- This ring sits at each end of a magnet rotor and takes the weights that balance it. It also gives the core an end stop.
- Shaft seat: steel, 50.00 mm diameter, 13 mm long, ending at the core's face. The ring must stay tight on it by friction alone at 120 °C.
- It lies 0.1 mm from the end faces of the magnets, which reach a diameter of 99.6 mm, and must not short their flux.
- The finished rotor passes through a 102 mm bore.
- Correction: at least 100 g mm in any direction, with single steps below 60 g mm. Weights go in from the outer face and must be removable.
- Speed 3000 rpm.
- Make 4,000 a year.

The ring must not be magnetic, so plain steel is out. Brass also cuts and taps quickly. It grows more than steel: 100 K x 9e-6 x 50 = 0.045. The bore is therefore 49.92, and the 0.08 of shrink still leaves about 0.035 at 120 °C. Aluminium would leave only 0.02.

It is turned from hollow bar, 98 outside, which covers most of the magnets' end faces and passes the 102 bore. The thickness is 12, so a weight has a long thread and most of the seat is used. Edges have 0.5 chamfers, which also lead the warm ring onto the shaft.

Twelve M5 threads go right through on an 84 circle. A set screw 8 long weighs about 0.8 g, so one shifts 0.8 x 42 = 34 g mm. Six neighbours together give 3.9 times that, about 130 g mm. A through thread gives a set screw nothing to tighten against, so a dry one could work loose at 3000 rpm. Each weight is therefore set in medium-strength thread-locking compound good for 120 °C, which still lets it be removed, with its end 1 below the outer face. The compound is the only hold, so it goes on clean, dry threads and cures before the rotor runs at speed. That leaves 12 - 1 - 8 = 3 to the core; a screw driven further would press on the core and the magnets.

The model, in OpenSCAD:

```openscad
// Balance ring.

$fn = 192;

LEAD_IN = 0.5;
RING_D = 98;
RING_T = 12;
BALANCE_PCD = 84;
BALANCE_HOLES = 12;  // M5 right through: thread-locking compound holds each weight, 1 below the outer face
RING_SEAT_D = 50;
RING_PRESS = 0.08;
RING_BORE = RING_SEAT_D - RING_PRESS;

eps = 0.01;

module circle_of(pcd, count, start = 0) {
    for (k = [0 : count - 1])
        rotate([0, 0, start + 360 * k / count])
            translate([pcd / 2, 0, 0])
                children();
}

// Half of a round piece's section: corners [radius, z].
module ring_section(bore, outside, z0, z1, edge) {
    a = bore / 2;
    b = outside / 2;
    polygon([
        [a + edge, z0], [b - edge, z0],
        [b, z0 + edge], [b, z1 - edge],
        [b - edge, z1], [a + edge, z1],
        [a, z1 - edge], [a, z0 + edge]
    ]);
}

difference() {
    rotate_extrude()
        ring_section(RING_BORE, RING_D, 0, RING_T, LEAD_IN);
    circle_of(BALANCE_PCD, BALANCE_HOLES)
        translate([0, 0, -eps])
            cylinder(h = RING_T + 2 * eps, d = 5);
}
```
